- This is the input gear of a 10:1 planetary reducer, carried on the end of the motor's shaft.
- Datum: the shaft's front end.
- Ahead of it: three planets with 56 teeth, module 0.3, 20°, shifted 0.3 modules inward, on a 10.5 mm orbit, from 0.8 to 8.8 mm. The fixed ring has 126 teeth.
- Further ahead: the output flange at 9.5 mm, with a 60° centre hole 5.3 mm wide at its mouth.
- Behind it: a 3.5 mm hole in the shaft, 13.5 mm deep. The pinion is pressed in up to its teeth, with retaining compound. A ball bearing sits on the shaft from 6.5 mm on, and the shaft must not swell there.
- Torque 0.54 N m, up to 1,800 rpm; 86 N at each planet.
- It enters blind between planets that are already in place.
- Greased; 4,000 a year.

Ten to one with a 126-tooth ring means 14 teeth. Cut to standard they would be undercut, so the profile is shifted 0.3 modules outward. The tips are then on 4.98 mm and the roots on 3.63 mm.

The shank is thinner than the roots, so the hob runs out over it. Twisting stress there is 16 x 540 / (π x 3.5³) = 64 MPa. Its first 6.5 mm is ground to 3.51 mm and grips in the hole; the rest, at 3.48 mm, only guides. The grip thus ends where the bearing begins.

Blind entry decides the front end: a 1.1 mm chamfer runs out below the roots and centres the pinion between the planets. With 10 mm of teeth, full flanks still cover the planets, and the tapered tip reaches 0.5 mm into the flange's centre hole without touching.

The flanks see about 900 MPa, hence case-hardened 16MnCr5. A small centre in each end serves both hobbing and grinding.

CAD program (CadQuery, mm):

```python
"""Sun pinion. Teeth from z = 0, then the ground shank; both are cut between the centres in its ends.

z runs to the rear; the shaft's front end, from which the brief measures, is at z = 10.
"""

import math
import cadquery as cq

LEAD_IN = 0.3  # chamfer of seats, spigots and shaft ends
SLIP = 0.02  # play of a spigot, taken off the shaft
POINT = 0.5 / math.tan(math.radians(59))  # a drill's point, in diameters
SUN_CENTRE = (0.8, 1.7, 1.8)
MODULE, PRESSURE_ANGLE = 0.3, 20
SUN_TEETH = 14
SHIFT = 0.3  # out on the sun, in on planets and ring
THINNING = 0.03  # of each tooth: with the play of the planets' bushes, 15 arcminutes of play either way at the output
SUN_TIP_D = MODULE * (SUN_TEETH + 2 + 2 * SHIFT)
SUN_W, SUN_END_CHAMFER = 10, 1.1  # the chamfer runs out below the roots and centres the sun between the planets
SUN_SHANK_D, SUN_SHANK_L = 3.5, 12  # under the root circle, so that the hob runs out over it
SUN_TIGHT, SUN_TIGHT_L = 0.01, 6.5  # the land that grips ends short of the motor's bearing; the rest is a pilot


def polar(radius, angle):
    return radius * math.cos(math.radians(angle)), radius * math.sin(math.radians(angle))


def slope(angle):
    return math.tan(math.radians(angle))


def half_section(points):
    """A sketch to revolve, from (diameter, z) corners."""
    return cq.Workplane("XZ").polyline([(d / 2, z) for d, z in points]).close()


def centre_hole(size, z, way):
    pilot, mouth, deep = size
    cone = (mouth - pilot) / 2 / slope(30)
    return half_section([(d, z + way * h) for d, h in ((0, 0), (mouth, 0), (pilot, cone), (pilot, deep), (0, deep + POINT * pilot))])


def involute_flank(teeth, shift, root_r, tip_r, thinning, foot=0.2 * MODULE):
    """(radius, degrees from the tooth's middle) along one flank, from root to tip; the root flares by foot."""
    pressure = math.radians(PRESSURE_ANGLE)
    pitch_r = MODULE * teeth / 2
    base_r = pitch_r * math.cos(pressure)
    half = (MODULE * (math.pi / 2 + 2 * shift * math.tan(pressure)) - thinning) / (2 * pitch_r) + math.tan(pressure) - pressure
    radii = [root_r + (tip_r - root_r) * k / 4 for k in range(5)]
    rolls = [math.acos(min(base_r / r, 1)) for r in radii]
    flank = [(r, math.degrees(half - math.tan(a) + a)) for r, a in zip(radii, rolls)]
    return [(root_r, flank[0][1] + math.degrees(foot / root_r)), *flank[1:]]


def gear_outline(teeth, flank):
    """Teeth all round, the first one on +x."""
    (root_r, root), (tip_r, tip), pitch = flank[0], flank[-1], 360 / teeth
    outline = cq.Workplane("XY").moveTo(*polar(root_r, -root))
    for middle in (pitch * k for k in range(teeth)):
        outline = (
            outline.spline([polar(r, middle - a) for r, a in flank[1:]], includeCurrent=True)
            .threePointArc(polar(tip_r, middle), polar(tip_r, middle + tip))
            .spline([polar(r, middle + a) for r, a in flank[-2::-1]], includeCurrent=True)
            .threePointArc(polar(root_r, middle + pitch / 2), polar(root_r, middle + pitch - root))
        )
    return outline.close()


SUN_FLANK = involute_flank(SUN_TEETH, SHIFT, SUN_TIP_D / 2 - 2.25 * MODULE, SUN_TIP_D / 2, THINNING)


def tooth_chamfer(tip_d, size, z, way):
    """What a chamfer takes off the end of the teeth at z; they run up (1) or down (-1) from there."""
    return half_section([(tip_d - 2 * size, z), (tip_d + 2, z), (tip_d + 2, z + way * (size + 1))])


land, pilot, step, end = SUN_SHANK_D + SUN_TIGHT, SUN_SHANK_D - SLIP, SUN_W + SUN_TIGHT_L, SUN_W + SUN_SHANK_L
shank = half_section(
    [(0, SUN_W), (land, SUN_W), (land, step), (pilot, step), (pilot, end - LEAD_IN), (pilot - 2 * LEAD_IN, end), (0, end)]
).revolve()
sun = (
    gear_outline(SUN_TEETH, SUN_FLANK)
    .extrude(SUN_W)
    .cut(tooth_chamfer(SUN_TIP_D, SUN_END_CHAMFER, 0, 1).revolve())
    .union(shank)
)
for z, way in ((0, 1), (end, -1)):
    sun = sun.cut(centre_hole(SUN_CENTRE, z, way).revolve())

result = sun
```
